We need a piece that holds the lower edge of a reception robot's removable rear shell to its steel base plate. The piece stays on the plate when the shell comes off.

Take the plate's top as zero height and the shell's outer face at the screw as zero depth. The shell is 4 mm thick. Its M4 screw enters from outside about 18 mm up, and the shell there leans outward by about 10 degrees as it rises. The plate has two M4 threads in line with the screw, 36 and 51 mm inward.

The formed shell varies, so the piece must be adjustable in depth by at least 1 mm each way. Allow 50 N at the screw, from a shoe or a mop. Floors are mopped. The technician reaches only the outside of the shell. We need 200 a year.

One bent strip does this: a flat foot on the plate and a tab that follows the shell's lean, so the screw pulls the two faces flat together. I cut it by laser from 3 mm S235, bend it once and powder coat it against mop water.

It is 18 mm wide. 50 N at 18 mm gives 0.9 N m at the bend, or about 33 MPa, so the strip stays put when it is kicked.

The foot has two slots, 4.5 mm wide, that let it slide 1.5 mm each way. The tab stands 0.3 mm clear of the shell's inside, so that the shell slides on before the screw closes the gap. Nobody can hold a nut behind the shell, so the tab has a 5.4 mm hole for a pressed-in M4 clinch nut. It ends 9 mm above the screw, and its corners are rounded to 8 mm.

The model, in build123d:

```python
"""Skirt bracket. Stays on the base plate, and takes a screw through the rear shell's skirt; its slots let it be set against the shell.

x = 0 is the shell's outer face at the screw; z = 0 is the floor, 43 mm below the plate's top."""

import functools
import math
from build123d import *

TOP = 1070
WALL = 4
BODY_ROWS = [(15, 273, 273, 2), (50, 281, 281, 2), (100, 288, 288, 2), (146, 287, 287, 2), (211, 279, 272, 2), (284, 267, 245, 2.06),
             (360, 256, 221, 2.17), (470, 244, 201, 2.3), (600, 233, 189, 2.43), (738, 220, 180, 2.55), (860, 215, 173, 2.62),
             (950, 213, 168, 2.66), (1000, 209, 160, 2.7), (1032, 198, 145, 2.7), (1055, 178, 122, 2.65), (1067, 140, 93, 2.5),
             (1070, 85, 60, 2.25), (1070, 35, 28, 2)]
DRAFT = 0.03  # slope at the seam, for the forming tool
CROWN_Z = 960  # above this the top leans away from the seam as well
SKIRT_ANGLES, SKIRT_SHARE = (-26, 26), 0.038  # the rear shell's lowest screws: from the middle of the back, and the share of the way up the body
PLATE_Z = 43
STEEL_T = 3
SKIRT_W, SKIRT_FOOT, SKIRT_SLOTS, SKIRT_PLAY = 18, 60, (-51, -36), 0.3  # bracket; its foot and slots reach inward from the shell's face
CLEAR = {2.5: 2.7, 3: 3.4, 4: 4.5, 5: 5.5, 6: 6.6}


def pin(plane, d, length, start=0):
    """A round bar along a plane's normal, from start on: a boss to add or a hole to take away."""
    return Solid.make_cylinder(d / 2, length, plane.offset(start))


@functools.cache
def body_row(t):
    """Half width, half depth, height and fullness at the share t of the way up the body."""
    a, b, z = body_guide().position_at(t)
    fullness = [lo[3] + (hi[3] - lo[3]) * (b - lo[2]) / (hi[2] - lo[2]) for lo, hi in zip(BODY_ROWS[3:], BODY_ROWS[4:]) if hi[2] <= b <= lo[2]]
    return a, b, z, fullness[0] if fullness else 2


@functools.cache
def body_guide():
    return Edge.make_spline([Vector(a, b, z) for z, a, b, n in BODY_ROWS])


def body_spot(t, u):
    a, b, z, n = body_row(t)
    s, c = math.sin(math.radians(100 * u)), math.cos(math.radians(100 * u))
    r = (abs(s) ** n + abs(c) ** n) ** (-1 / n)
    y = -b * r * c
    crown = max(z - CROWN_Z, 0) / (TOP - CROWN_Z)
    return Vector(a * r * s + DRAFT * y * s ** 9, y, z + DRAFT * y * crown ** 3)


def skirt_plane(angle):
    """On the rear shell's face at one of its lowest screws, looking outward."""
    spot = lambda up, across: body_spot(SKIRT_SHARE + up, angle / 100 + across).rotate(Axis.Z, 180)
    along = spot(0, 0.005) - spot(0, -0.005)
    return Plane(spot(0, 0), along, along.cross(spot(0.002, 0) - spot(-0.002, 0)))


def folded(middle, t):
    """The section of a sheet t thick whose middle runs through the points; a right-angled bend has an inside radius of t, and the bracket's, which turns about 80 degrees, has 3.9 mm."""
    points, sides = [Vector(p) for p in middle], []
    ways = [(b - a).normalized() for a, b in zip(points, points[1:])]
    for side in (t / 2, -t / 2):
        aside = [Vector(-w.Y, w.X) * side for w in ways]
        edges, start = [], points[0] + aside[0]
        for k, corner in enumerate(points[1:-1]):
            before, after = corner - ways[k] * 1.5 * t + aside[k], corner + ways[k + 1] * 1.5 * t + aside[k + 1]
            edges += [Edge.make_line(start, before), Edge.make_tangent_arc(before, ways[k], after)]
            start = after
        sides.append((edges + [Edge.make_line(start, points[-1] + aside[-1])], points[0] + aside[0], points[-1] + aside[-1]))
    return Face(Wire(sides[0][0] + sides[1][0] + [Edge.make_line(sides[0][k], sides[1][k]) for k in (1, 2)]))


SKIRT_AT = [Plane((p.origin.X, p.origin.Y, 0), (p.z_dir.X, p.z_dir.Y, 0), (0, 0, 1)).location for p in map(skirt_plane, SKIRT_ANGLES)]  # x points outward


def skirt_tab():
    """The face of a skirt bracket that meets the rear shell, in the bracket's own frame."""
    return Plane(SKIRT_AT[1].inverse() * skirt_plane(SKIRT_ANGLES[1]).offset(-WALL - SKIRT_PLAY).location)


middle, foot = skirt_tab().offset(-STEEL_T / 2), PLATE_Z + STEEL_T / 2
up = Vector(-middle.z_dir.Z, middle.z_dir.X)
screw = Vector(middle.origin.X, middle.origin.Z)
with BuildPart() as bracket:
    with BuildSketch(Plane.XZ):
        add(folded([(-SKIRT_FOOT, foot), screw + up * (foot - screw.Y) / up.Y, screw + up * SKIRT_W / 2], STEEL_T))
    extrude(amount=SKIRT_W / 2, both=True)
    fillet(bracket.edges().filter_by(lambda e: abs(e.length - STEEL_T) < 0.01), 8)
    with BuildSketch(Plane.XY.offset(PLATE_Z)):
        with Locations(*[(x, 0) for x in SKIRT_SLOTS]):
            SlotCenterToCenter(3, CLEAR[4])
    extrude(amount=STEEL_T, mode=Mode.SUBTRACT)
    add(pin(middle, 5.4, 6, -3), mode=Mode.SUBTRACT)

result = bracket.part
```
